In an air hammer's disc valve, this plate closes the rear of a 20.5 mm cylinder, stops the piston there, and admits live air at 6.3 bar when a loose disc, 15.6 mm across in a 16 mm room, lifts 0.8 mm off it. From the plate's centre, seen from the disc, a 5.5 mm return passage goes through at radius 14.5 mm and 180°, and dowels of 3 and 4 mm stand at the same radius at −12° and 90°; live air surrounds the plate in a 42 mm bore, and 5.1 to 6.3 kN clamps it between flat faces. At least 25 mm² must open to the cylinder, air must always reach the disc's rim, and a piston resting on the plate must start even with the disc shut. The yearly need is 3,000.

The disc hammers on this plate and the piston may tap it, so it is 16MnCr5, case hardened, with ground faces that seal without gaskets.

The port is 12 mm across. With the disc 0.8 mm up, the opening round it is π × 12 × 0.8 = 30 mm². A seat 1 mm wide surrounds the port, and a moat 1.5 mm deep surrounds the seat. Four slots, each 8 mm wide, bring live air into the moat through 48 mm² in all, so they do not choke the port. They lie at 45° between the dowels and the return passage, and stop 0.3 mm short of the seat.

A notch 1.5 mm wide and 0.25 mm deep crosses the seat. It bleeds air behind a resting piston and starts it. The plate is 38 mm across, which leaves a 2 mm gap for air all round, and 3.5 mm thick, which leaves 2 mm under the moat.

The part in CadQuery (millimetres):

```python
"""Front lid."""

import math

import cadquery as cq

RETURN_D = 5.5
HOLE_CIRCLE_R = 14.5
RETURN_AT = (-HOLE_CIRCLE_R, 0)
DOWELS = {3: -12, 4: 90}  # diameter and angle: unlike, so that no plate of the valve goes on upside down
DOWEL_PLAY = 0.1
STACK_D = 38
FRONT_LID_T = 3.5
FRONT_PORT_D = 12
FRONT_SEAT_D = 14
MOAT_D = 20
MOAT_DEPTH = 1.5
FEEDS, FEED_W, FEED_ANGLE, FEED_END_R = 4, 8, 45, 11.3
BLEED_W, BLEED_DEPTH = 1.5, 0.25  # a notch in the front seat, which starts a piston that lies at the rear


def dowel_places():
    """Diameter and place of each dowel."""
    return [
        (d, (HOLE_CIRCLE_R * math.cos(math.radians(angle)), HOLE_CIRCLE_R * math.sin(math.radians(angle))))
        for d, angle in DOWELS.items()
    ]


def make_plate(thickness):
    """What the plates of the valve have in common."""
    plate = cq.Workplane("XY").circle(STACK_D / 2)
    for d, at in dowel_places():
        plate = plate.pushPoints([at]).circle((d + DOWEL_PLAY) / 2)
    return plate.extrude(thickness)


def make_lid(thickness, port_d, seat_d, return_d):
    """A plate with a seat on top, a moat round the seat, and slots that feed the moat from the gallery."""
    feed_length = 2 * (STACK_D / 2 - FEED_END_R) + FEED_W
    return (
        make_plate(thickness)
        .faces(">Z")
        .workplane(origin=(0, 0, 0))
        .tag("top")
        .hole(port_d)
        .workplaneFromTagged("top")
        .pushPoints([RETURN_AT])
        .hole(return_d)
        .workplaneFromTagged("top")
        .polarArray(STACK_D / 2, FEED_ANGLE, 360, FEEDS)
        .slot2D(feed_length, FEED_W)
        .cutBlind(-MOAT_DEPTH)
        .workplaneFromTagged("top")
        .circle(MOAT_D / 2)
        .circle(seat_d / 2)
        .cutBlind(-MOAT_DEPTH)
    )


lid = (
    make_lid(FRONT_LID_T, FRONT_PORT_D, FRONT_SEAT_D, RETURN_D)
    .workplaneFromTagged("top")
    .rect(FRONT_SEAT_D / 2 + 1, BLEED_W, centered=(False, True))
    .cutBlind(-BLEED_DEPTH)
)

result = lid
```
